Each track unit of a 480 kg mower hangs on the chassis wall by one of these mounts. y runs rearward, z is up from the ground.

Requirements:
- It lies on the wall's flat outer face, whose lower edge is at z 155. The wall has M12 bolt holes at y 365, 435, 555 and 622, all at z 185.
- Two 10 mm steel cross plates are welded square to its outer face, at y 395 to 405 and 584 to 594, from z 120 to 199. They carry the track beam.
- Gearbox bolt heads on the same wall, at y 525 and 625, reach down to z 226.
- Worst load: the whole machine on one track, 4,700 N upward, 82 mm out from the wall.
- The track unit must come off for repair. Mud and water all season.
- 400 a year.

The load turns the mount about its upper edge, and the bolts resist it: 4,700 N × 82 mm = 385 N m. With that edge at z 207, 22 mm above the bolts, they share 17.5 kN. That is 4.4 kN each, or 52 MPa on an M12 thread.

A flat plate does this. I use 8 mm S355, laser-cut, thick enough to weld the 10 mm cross plates to and stiff between bolts and welds. It runs from y 345 to 642, so both cross plates stand between bolts, with room for a spanner.

The top edge leaves 8 mm above the cross plates for the weld, and 19 mm below the gearbox bolts. The lower edge is at z 120, where the cross plates end, although the wall stops at 155. The four holes are 13.5 mm, which takes up small errors between two weldments. Corners are rounded by 10 mm.

The part in FreeCAD (millimetres):

```python
"""Beam mount."""

import FreeCAD as App
import Part
from FreeCAD import Vector

CLEAR = {3: 3.4, 4: 4.5, 5: 5.5, 6: 6.6, 8: 9, 10: 11, 12: 13.5, 16: 17.5}  # ISO 273 clearance holes
MOUNT_T, MOUNT_Y, MOUNT_Z = 8, (345, 642), (120, 207)
MOUNT_BOLTS = [(y, 185) for y in (365, 435, 555, 622)]


def holes(points, d):
    """Round holes through the plate."""
    return [Part.makeCylinder(d / 2, MOUNT_T + 2, Vector(-1, y, z), Vector(1, 0, 0)) for y, z in points]


plate = Part.makeBox(MOUNT_T, MOUNT_Y[1] - MOUNT_Y[0], MOUNT_Z[1] - MOUNT_Z[0], Vector(0, MOUNT_Y[0], MOUNT_Z[0]))
corners = [e for e in plate.Edges if abs(e.CenterOfMass.x - MOUNT_T / 2) < 1e-6]
plate = plate.makeFillet(10, corners)

result = plate.cut(holes(MOUNT_BOLTS, CLEAR[12]))
Part.show(result)
```
